Three Hall sensors tell a servo amplifier where the rotor stands. They read a ring magnet, and you are to design what carries that ring on the shaft.

Datum is the rear face of the hub ahead of it, rearward positive. The shaft seat is 15.98 across, ends at 16, and has a flat 0.5 deep along its top. The ring is 40 outside, 32 bore, 4 wide, bonded on; its rear face belongs at 5, which is 2 short of the sensor board. The board lies from 7 to 8.6 and has a 29 mm hole round the shaft. A fixed steel plate ends 1 ahead of the datum. The ring must keep its angle to the flat, up to 3,000 rpm, and come off for service. 1,500 a year.

A round part with one threaded hole: turned from free-cutting steel, which also taps cleanly, and blackened.

A flange 1 mm thick and 35 across comes first. It puts the 4 mm ring between 1 and 5, just where the board wants it. The ring's seat is 31.96, leaving 0.04 on the diameter for adhesive.

Behind the ring, a collar 26 across runs back to 15, through the board's 29 mm hole with 1.5 mm all round. It holds an M4 set screw at 11.5, 2.9 behind the board, so the screw can be reached with the board in place. The screw bears on the shaft's flat, which fixes the angle, and slackening it frees the hub. To draw the hub off, take the board away first: the 40 mm ring doesn't pass the board's 29 mm hole. The 16 mm bore is chamfered at both ends so that it slides on easily.

The part in OpenSCAD (millimetres):

```openscad
// Position hub.

$fn = 96;

LEAD_IN = 0.5;
BOND_LINE = 0.04;
HUB_SEAT_D = 16;
RING_BORE = 32;
POSITION_RING_W = 4;
HUB_SHOULDER_D = 35;
HUB_SHOULDER_W = 1;
HUB_COLLAR_D = 26;
HUB_COLLAR_L = 10;
SET_M = 4;
SET_AT = 3.5;
POSITION_HUB_L = HUB_SHOULDER_W + POSITION_RING_W + HUB_COLLAR_L;

RING_SEAT = RING_BORE - BOND_LINE;
RING_SEAT_CHAMFER = 0.3;
RING_SEAT_TOP = HUB_SHOULDER_W + POSITION_RING_W;

eps = 0.01;

module half_section() {
    polygon([
        // shoulder
        [HUB_SEAT_D / 2 + LEAD_IN, 0],
        [HUB_SHOULDER_D / 2, 0],
        [HUB_SHOULDER_D / 2, HUB_SHOULDER_W],
        // ring seat
        [RING_SEAT / 2, HUB_SHOULDER_W],
        [RING_SEAT / 2, RING_SEAT_TOP - RING_SEAT_CHAMFER],
        [RING_SEAT / 2 - RING_SEAT_CHAMFER, RING_SEAT_TOP],
        // collar
        [HUB_COLLAR_D / 2, RING_SEAT_TOP],
        [HUB_COLLAR_D / 2, POSITION_HUB_L - LEAD_IN],
        [HUB_COLLAR_D / 2 - LEAD_IN, POSITION_HUB_L],
        // bore
        [HUB_SEAT_D / 2 + LEAD_IN, POSITION_HUB_L],
        [HUB_SEAT_D / 2, POSITION_HUB_L - LEAD_IN],
        [HUB_SEAT_D / 2, LEAD_IN]
    ]);
}

difference() {
    rotate_extrude() half_section();

    // set screw hole, through the +y wall only
    translate([0, 0, POSITION_HUB_L - SET_AT])
        rotate([-90, 0, 0])
            cylinder(d = SET_M, h = HUB_COLLAR_D / 2 + eps);
}
```
